Each side of a robot's frame needs an upright that joins the upper rail to the arm which stops the suspension. Datum: floor under the drive axle, x outward, y to the rear.

Fixed neighbours:
- Rail above: underside at z = 257, 20 mm wide, centred on x = 97.
- Stop arm below: a 20 mm square tube along x, centred on y = 196, top at z = 160, starting at x = 87.
- A flat bar for the electronics, 20 x 6 mm, butts against the inner face at x = 87, from z = 160 to 166.

Load: when the suspension reaches its end, a buffer under the arm pushes up with as much as 750 N at x = 148.

All joints are welded, and the frame is then powder-coated in an oven. Two posts a robot make 200 a year.

The buffer pushes 51 mm outside the post's axis, so this is a bending member more than a strut. The moment is 750 N x 51 mm = 38 N m, the same all the way up. A 20 x 20 x 1.5 mm tube of S235 takes it at about 66 MPa, plus 7 MPa of compression. It also matches the width of rail and arm, so the welds run along flush faces.

The post is sawn square to 97 mm, the distance from arm to rail. Welding closes both ends, and the trapped air would then blow through the last bead and swell again in the oven. A 4 mm vent lets it out.

I put the vent in the middle of the rear face, 30 mm above the lower end. The load bends the post sideways, so that line is neutral and the hole costs hardly any strength.

The part in FreeCAD (millimetres):

```python
"""Rear post, drawn about its own axis, which stands at x = 97, y = 196 in the frame; z is the height above the floor."""

import FreeCAD as App
import Part
from FreeCAD import Vector

TUBE, TUBE_WALL, RAIL_H, FRAME_Z = 20, 1.5, 40, 297
BAR_Z = 160
TUBE_R, VENT_D = 3, 4
POST_VENT = Vector(0, TUBE / 2, BAR_Z + 30)


def rounded_bar(w, r, start, end):
    """A square bar along z, centred on the axis, with its long edges rounded."""
    bar = Part.makeBox(w, w, end - start, Vector(-w / 2, -w / 2, start))
    long_edges = [e for e in bar.Edges if abs(e.Length - (end - start)) < 1e-6]
    return bar.makeFillet(r, long_edges)


start, end = BAR_Z, FRAME_Z - RAIL_H
outside = rounded_bar(TUBE, TUBE_R, start, end)
inside = rounded_bar(TUBE - 2 * TUBE_WALL, TUBE_R - TUBE_WALL, start, end)
post = outside.cut(inside)
post = post.cut(Part.makeCylinder(VENT_D / 2, 2 * TUBE_WALL, POST_VENT, Vector(0, -1, 0)))

result = post
Part.show(result)
```
